This is the plate that a welding robot stands on. Datum is the centre of its upper face.

The robot has four round soles, 55 mm across, at the corners of a 300 mm square. An M16 screw comes down through each and enters the plate by 18 mm. Two 8 mm pins locate the robot; they stand on one diagonal, 192 mm either side of the centre, and go 12 mm deep. Underneath is a 280 mm square steel tube with a 6 mm wall, to which the plate is joined for good. The inside of the tube is painted afterwards, from above.

Hard starts tilt the robot with 1.5 kN m. The soles must sit on one flat plane, or the robot's base is strained when it is screwed down. Quantity: 1,200 a year.

Tilting over a diagonal puts 1,500 / 0.424 = 3.5 kN on one M16 screw, which is modest. Thickness follows from the thread: 20 mm takes the screw's full 18 mm. At 370 mm square the plate carries the soles with about 8 mm to spare at the edge.

I cut it by laser from 22 mm S235. Welding to the tube will pull it out of flat, so the last 2 mm are milled off afterwards. The four M16 threads and two reamed 8 mm pin holes are also made then, so that heat cannot shift them. The pin holes are blind, 12.6 mm deep, so a pin cannot wander down.

A 200 × 90 mm opening with 20 mm corners lets a hand and a spray gun reach the inside of the tube. It lies well inside the walls, so the plate stays supported where the screws pull.

CAD program (build123d, mm):

```python
"""Pedestal top. The origin is the centre of its underside; the milled upper face, the brief's datum, lies at z = 20."""

import math
from dataclasses import dataclass, replace
from functools import cache
from build123d import *

PITCH = {3: 0.5, 4: 0.7, 5: 0.8, 6: 1, 8: 1.25, 10: 1.5, 12: 1.75, 16: 2}
CLEARANCE = {3: 3.4, 4: 4.5, 5: 5.5, 6: 6.6, 8: 9, 10: 11, 12: 14, 16: 18}
CAP_HEAD = {3: (5.5, 2.5), 4: (7, 3), 5: (8.5, 4), 6: (10, 5), 8: (13, 6), 10: (16, 8), 12: (18, 10), 16: (24, 14)}  # ISO 4762: head, key
LEAD_IN = 0.5


def top(z, x=0, y=0):
    return Plane((x, y, z), (1, 0, 0), (0, 0, 1))


def polar(r, angle):
    return r * math.cos(math.radians(angle)), r * math.sin(math.radians(angle))


def ring(pcd, count, start=0):
    return [polar(pcd / 2, start + 360 * k / count) for k in range(count)]


def grid(dx, dy, x=0, y=0):
    return [(x + i * dx / 2, y + j * dy / 2) for i, j in ((-1, -1), (1, -1), (1, 1), (-1, 1))]


def oblong(x0, x1, y0, y1, r):
    return [(x0, y0, r), (x1, y0, r), (x1, y1, r), (x0, y1, r)]


def square(side, r):
    return oblong(-side / 2, side / 2, -side / 2, side / 2, r)


def flipped(points):
    """The same points, seen from the other side of their face."""
    return [(p[0], -p[1], *p[2:]) for p in points]


def placed(link, face, points, piece):
    return [link * face.location * Pos(*p) * piece for p in points]


CENTRE = [(0, 0)]
FLIP = Rot(180, 0, 0)


@dataclass
class Pocket:
    """All above floor, to height, within a diameter or an outline. seat: a bore that locates, with a lead-in this far above the floor."""
    floor: Plane
    shape: object
    height: float
    points: tuple = ((0, 0),)
    seat: float = 0

    def cutter(self):
        if isinstance(self.shape, list):
            return Solid.extrude(outline(self.shape), (0, 0, self.height))
        r = self.shape / 2
        mouth = [(r, self.seat - LEAD_IN), (r + LEAD_IN, self.seat), (0, self.seat)] if self.seat else [(r, self.height), (0, self.height)]
        return spun([(0, 0), (r, 0), *mouth])


@dataclass
class Drilling:
    """Holes from the face down: d to depth, then the drill's point. thread: the tapped length of a thread d. mouth: the diameter of a countersink."""
    face: Plane
    points: list
    d: float
    depth: float
    thread: float = 0
    fine: float = 0
    reamed: bool = False
    mouth: float = 0
    point: float = 140

    @property
    def pitch(self):
        return self.fine or PITCH[self.d]

    @property
    def drill(self):
        return round(self.d - self.pitch + 0.01, 1) if self.thread else self.d

    def cutter(self):
        r, core = self.d / 2, self.drill / 2
        step = [(r, -self.thread), (core, -self.thread)] if self.thread else []
        lead = [(self.mouth / 2, 0), (r, r - self.mouth / 2)] if self.mouth else [(r, 0)]
        return spun([(0, 0), *lead, *step, (core, -self.depth), (0, -self.depth - core * math.tan(math.radians(90 - self.point / 2)))])


def tapped(face, points, m, length, fine=0):
    return Drilling(face, points, m, length + 2 * (fine or PITCH[m]), length, fine)


@dataclass
class Screws:
    """Cap screws m x length that clamp a thickness grip onto face. washer: diameter and thickness of a captive one."""
    face: Plane
    points: list
    m: int
    length: float
    grip: float
    washer: tuple = (0, 0)

    @property
    def reach(self):
        return self.length - self.washer[1] - self.grip + 2 * PITCH[self.m]

    def threads(self, face=None):
        return tapped(face or self.face, self.points, self.m, self.reach)

    def holes(self, face=None):
        return Drilling((face or self.face).offset(self.grip), self.points, CLEARANCE[self.m], self.grip + 0.5)

    @property
    def clearance(self):
        return self.points, CLEARANCE[self.m]

    @property
    def seat(self):
        """Under the head of a single screw, looking down its shank."""
        return self.face.offset(self.grip).location * FLIP

    def counterbores(self, height, face=None):
        return Pocket((face or self.face).offset(self.grip), max(CAP_HEAD[self.m][0], self.washer[0]) + 1, height, self.points)

    def placed(self, link):
        return placed(link, self.face.offset(self.grip), self.points, make_cap_screw(self.m, self.length, self.washer))


@dataclass
class Dowels:
    """Pins d x length that are pressed half way into face, and clock the piece that is put on it. Blind holes are only just deep enough, so that a pin cannot wander."""
    face: Plane
    points: list
    d: int = 4
    length: int = 8

    def seats(self, face=None):
        return Drilling(face or self.face, self.points, self.d, self.length / 2 + 0.6, reamed=True)

    def holes(self, face=None):
        face = face or self.face
        return replace(self.seats(Plane(face.origin, face.x_dir, -face.z_dir)), points=flipped(self.points))

    def through(self, face, thickness):
        return replace(self.seats(face), depth=thickness + 1)

    def placed(self, link):
        return placed(link, self.face.offset(-self.length / 2), self.points, make_ring(0, self.d, self.length))

    @property
    def turned_over(self):
        """The same pins, pressed into the piece that is put on."""
        return replace(self, face=Plane(self.face.origin, self.face.x_dir, -self.face.z_dir), points=flipped(self.points))

    @property
    def first(self):
        return replace(self, points=self.points[:1])

    @property
    def last_place(self):
        """Its x points away from the face's origin."""
        x, y = self.points[-1]
        return self.face.location * Pos(x, y) * Rot(0, 0, math.degrees(math.atan2(y, x)))


def machine(*features):
    """Takes pockets and holes out of the part that is being built."""
    cutters = [cutter for f in features for cutter in placed(Pos(), f.floor if isinstance(f, Pocket) else f.face, f.points, f.cutter())]
    if cutters:
        add(cutters, mode=Mode.SUBTRACT)


def outline(corners):
    """A face through corners (x, y) or (x, y, radius)."""
    points, turns = [Vector(*c[:2]) for c in corners], []
    for k, (p, corner) in enumerate(zip(points, corners)):
        r = corner[2] if len(corner) > 2 else 0
        a, b = (points[k - 1] - p).normalized(), (points[(k + 1) % len(points)] - p).normalized()
        half = math.radians(a.get_angle(b)) / 2
        turns.append((p + a * (r / math.tan(half)), p + (a + b).normalized() * (r / math.sin(half) - r), p + b * (r / math.tan(half))) if r else (p,))
    edges = []
    for before, turn in zip(turns[-1:] + turns, turns):
        if (turn[0] - before[-1]).length > 1e-6:
            edges.append(Edge.make_line(before[-1], turn[0]))
        if len(turn) > 1:
            edges.append(Edge.make_three_point_arc(*turn))
    face = Face(Wire(edges))
    return face if face.normal_at().Z > 0 else outline(corners[::-1])


def spun(profile, face=Plane.XY):
    """A body of revolution about the face's normal, from corners (radius, height) or (radius, height, fillet)."""
    return face * Solid.revolve(Plane.XZ * outline(profile), 360, Axis.Z)


def edged(profile, size=LEAD_IN):
    """The profile with a chamfer on every square outside corner."""
    turn = math.copysign(1, sum(a[0] * b[1] - b[0] * a[1] for a, b in zip(profile, profile[1:] + profile[:1])))
    corners = []
    for before, corner, after in zip(profile[-1:] + profile, profile, profile[1:] + profile[:1]):
        p = Vector(*corner[:2])
        a, b = Vector(*before[:2]) - p, Vector(*after[:2]) - p
        square = len(corner) == 2 and p.X > 0 and abs(a.dot(b)) < 1e-6 and turn * b.cross(a).Z > 0 and min(a.length, b.length) > 2 * size
        corners += [tuple(p + way.normalized() * size)[:2] for way in (a, b)] if square else [corner]
    return corners


def turn(profile, size=LEAD_IN):
    """Revolves a profile (radius, height), its edges chamfered, into the part that is being built."""
    revolve(Plane.XZ * outline(edged(profile, size)), Axis.Z)


def tube(bore, d, z0, z1):
    return [(bore / 2, z0), (d / 2, z0), (d / 2, z1), (bore / 2, z1)]


def plate(corners, thickness, *holes):
    """A flat blank with holes (points, diameter or outline), into the part that is being built."""
    extrude(outline(corners), thickness)
    machine(*(Pocket(top(0), shape, thickness, points) for points, shape in holes))


FOOT_PITCH = 300
FOOT_HEIGHT = 24


def hexagon(across_flats):
    return ring(across_flats / math.cos(math.radians(30)), 6)


@cache
def make_cap_screw(m, length, washer):
    (head, key), (d, t) = CAP_HEAD[m], washer
    collar = [(d / 2, 0), (d / 2, t)] if t else []
    with BuildPart() as screw:
        turn([(0, t - length), (m / 2, t - length), (m / 2, 0), *collar, (head / 2, t), (head / 2, t + m), (0, t + m)], 0.3 if t else min(m / 10, 0.6))
        machine(Pocket(top(t + 0.45 * m), hexagon(key), m))
    return screw.part


@cache
def make_ring(bore, d, length):
    """Washers, spacers, shims and pins."""
    with BuildPart() as part:
        turn(tube(bore, d, 0, length), min(0.2, (d - bore) / 8))
    return part.part


PEDESTAL_TOP = 370
TOP_PLATE = 20
PLATE_CORNER = 4
FOOT_SCREWS = Screws(top(0), grid(FOOT_PITCH, FOOT_PITCH), 16, 45, FOOT_HEIGHT + 3)
FOOT_DOWELS = Dowels(top(0), ring(384, 2, 135), 8, 24)  # a round pin, and a diamond pin that only clocks the base
HAND_HOLE = 200, 90  # for painting the inside
TOP_STOCK, FACING_LANE = 2, oblong(-PEDESTAL_TOP / 2 - 2, PEDESTAL_TOP / 2 + 2, -64, 64, 1)
PEDESTAL_TOP_CUTS = {"seats": Pocket(top(TOP_PLATE), FACING_LANE, TOP_STOCK, ring(250, 2, 90)), "middle": Pocket(top(TOP_PLATE), FACING_LANE, TOP_STOCK),
                     "foot threads": tapped(top(TOP_PLATE), FOOT_SCREWS.points, 16, TOP_PLATE + 5), "dowel seats": FOOT_DOWELS.seats(top(TOP_PLATE))}


def pedestal_top_blank():
    with BuildPart() as blank:
        plate(square(PEDESTAL_TOP, PLATE_CORNER), TOP_PLATE + TOP_STOCK, (CENTRE, [(*corner, 20) for corner in grid(*HAND_HOLE)]))
    return blank.part


with BuildPart() as table:
    add(pedestal_top_blank())
    machine(*PEDESTAL_TOP_CUTS.values())

result = table.part
```
